This cap closes the output end of a 42 mm square stepper motor and bolts it to the customer's machine. Measured back from its outer face, a 16 × 5 mm ball bearing begins at 2 mm and the wound stator, with a 26 mm bore, at 8 mm; a 22 mm pilot (0 to −0.05) must stand 2 mm forward, and a 5 mm shaft passes through. Customers' M3 screws enter 4.5 mm from the front on a 31 mm square, and M3 tie screws come from behind on the same axes to meet that depth. The winding and its pegs reach 5.4 mm forward of the stator, between a 28.4 mm circle and an octagon 37.5 mm across flats. The bearing brings 46 N radially and up to 37 N forward, and must sit within 0.04 mm of the stator bore's axis, because the rotor has only 0.08 mm of air. We need 20,000 a year for indoor use.

The cap has to centre a bearing from the stator bore and still leave room for the winding. At 20,000 a year it is die-cast in A380 and then turned where it mates.

A 25.99 mm register enters the bore by 1 mm. It is turned in one chucking with the 16.01 mm bearing seat, so the two share an axis. The seat ends in a shoulder 2 mm from the outer face, with an 11 mm shaft hole, and this shoulder takes the axial load.

Round the central boss, an octagonal pocket runs down to a 2.4 mm floor, which clears the pegs by 0.2 mm. Its walls have 3° of draft.

Four M3 holes go right through the 8 mm: customers' screws use 4.5 mm and the tie screws 3.5 mm. The pilot is turned to 21.98 mm. A 0.3 mm deep relief, 32 mm across, lets the face bear round its edge. The pilot also has a shallow recess with two small blind holes.

The model, in CadQuery:

```python
"""Front cap."""

import math
import cadquery as cq

FRAME = 42
CORNER = 4
FRONT_L = 8
BOLT_SQUARE = 31
PILOT_D, PILOT_H = 21.98, 2
PILOT_RECESS_D, PILOT_RECESS_H = 17, 1.2
PILOT_HOLE_D, PILOT_HOLE_R, PILOT_HOLE_H = 1.6, 7, 1.2
RELIEF_D, RELIEF_H, MOUNT_SINK_D = 32, 0.3, 3.6
SEAT_SPARE = 0.1
LEAD_IN = 0.3
SHEET_T, STATOR_SHEETS = 0.5, 62  # the die gauges the strip and adds or drops a sheet: the stack is 31 +0.4 -0.1
STACK_L = SHEET_T * STATOR_SHEETS
HALF_SHEETS = 25
RING_T = 3
BEARING_W = 5
SPACER_L = 2.4
STOCK = 0.4
CAP_DRAFT, POCKET_DRAFT, ROOT_R = 1.2, 3, 0.6
POCKET_AF, CAP_FLOOR = 38.2, 2.4
BOSS_D, REGISTER_D, REGISTER_H, REGISTER_RELIEF = 27.3, 25.99, 1, 0.3
SEAT_D, SHAFT_HOLE = 16.01, 11  # 16 H7
STACK_X = FRONT_L
HALF_L = HALF_SHEETS * SHEET_T
ROTOR_X = STACK_X + (STACK_L - 2 * HALF_L - RING_T) / 2
FRONT_SHOULDER = ROTOR_X - SEAT_SPARE
FRONT_BEARING_X = FRONT_SHOULDER - SPACER_L - BEARING_W
FRONT_SEAT = FRONT_BEARING_X

PILOT_HOLES = [(0, -PILOT_HOLE_R), (0, PILOT_HOLE_R)]


def turned_cap(length, seat, spigot_d, spigot_h):
    """The room within which a cap is left after turning: faces, spigot, register and bearing seat."""
    end, c = length + REGISTER_H, LEAD_IN
    hole, bore, spigot, register = SHAFT_HOLE / 2, SEAT_D / 2, spigot_d / 2, REGISTER_D / 2
    return (
        cq.Workplane("XZ")
        .polyline([
            (hole, -spigot_h), (spigot - c, -spigot_h), (spigot, c - spigot_h), (spigot, 0), (FRAME, 0), (FRAME, length),
            (register + 2, length), (register + 1, length - REGISTER_RELIEF), (register, length - REGISTER_RELIEF),
            (register, end - c), (register - c, end), (bore + c, end), (bore, end - c), (bore, seat), (hole, seat),
        ])
        .close()
        .revolve(360, (0, 0, 0), (0, 1, 0))
    )


def front_cap_casting():
    """The cap before turning, solid at its middle. z = 0 is the outer face, z = FRONT_L the face on the stator."""
    top, boss_top = FRONT_L + STOCK, FRONT_L + REGISTER_H + STOCK
    outline = cq.Sketch().rect(FRAME, FRAME).vertices().chamfer(CORNER)
    octagon = cq.Sketch().regularPolygon(POCKET_AF / 2 / math.cos(math.pi / 8), 8, 22.5).vertices().fillet(1.5)

    body = cq.Workplane("XY", origin=(0, 0, top)).placeSketch(outline).extrude(-top - STOCK, taper=CAP_DRAFT)
    pocket = cq.Workplane("XY", origin=(0, 0, top)).placeSketch(octagon).extrude(CAP_FLOOR - top, taper=POCKET_DRAFT)
    boss = (
        cq.Workplane("XY", origin=(0, 0, CAP_FLOOR))
        .circle(BOSS_D / 2)
        .extrude(boss_top - CAP_FLOOR, taper=POCKET_DRAFT)
    )
    floor_edges = cq.selectors.BoxSelector(
        (-FRAME, -FRAME, CAP_FLOOR - 0.1), (FRAME, FRAME, CAP_FLOOR + 0.1), boundingbox=True
    )
    body = body.cut(pocket).union(boss).edges(floor_edges).fillet(ROOT_R)

    spigot = cq.Workplane("XY").circle(PILOT_D / 2 + STOCK).extrude(-PILOT_H - STOCK)
    recess = (
        cq.Workplane("XY", origin=(0, 0, -PILOT_H - STOCK))
        .circle(PILOT_RECESS_D / 2)
        .extrude(PILOT_RECESS_H + STOCK, taper=2 * POCKET_DRAFT)
    )
    # a shallow relief round the pilot, so that the face bears round its edge
    inner, outer = PILOT_D / 2 + 1.5 * STOCK, RELIEF_D / 2
    relief = (
        cq.Workplane("XZ")
        .polyline([(inner, -STOCK), (outer, -STOCK), (outer - 0.2, RELIEF_H), (inner + 0.2, RELIEF_H)])
        .close()
        .revolve(360, (0, 0, 0), (0, 1, 0))
    )
    return body.union(spigot).cut(recess).cut(relief)


casting, room = front_cap_casting(), turned_cap(FRONT_L, FRONT_SEAT, PILOT_D, PILOT_H)
cap = casting.intersect(room)

# M3 through: the customer's screws have 4.5 from the front, the tie screws the rest
cap = (
    cap.copyWorkplane(cq.Workplane("YX"))
    .rarray(BOLT_SQUARE, BOLT_SQUARE, 2, 2)
    .cskHole(3, MOUNT_SINK_D, 90)
)

pilot_holes = (
    cq.Workplane("XY", origin=(0, 0, PILOT_RECESS_H - PILOT_H))
    .pushPoints(PILOT_HOLES)
    .circle(PILOT_HOLE_D / 2)
    .extrude(PILOT_HOLE_H)
)

result = cap.cut(pilot_holes)
```
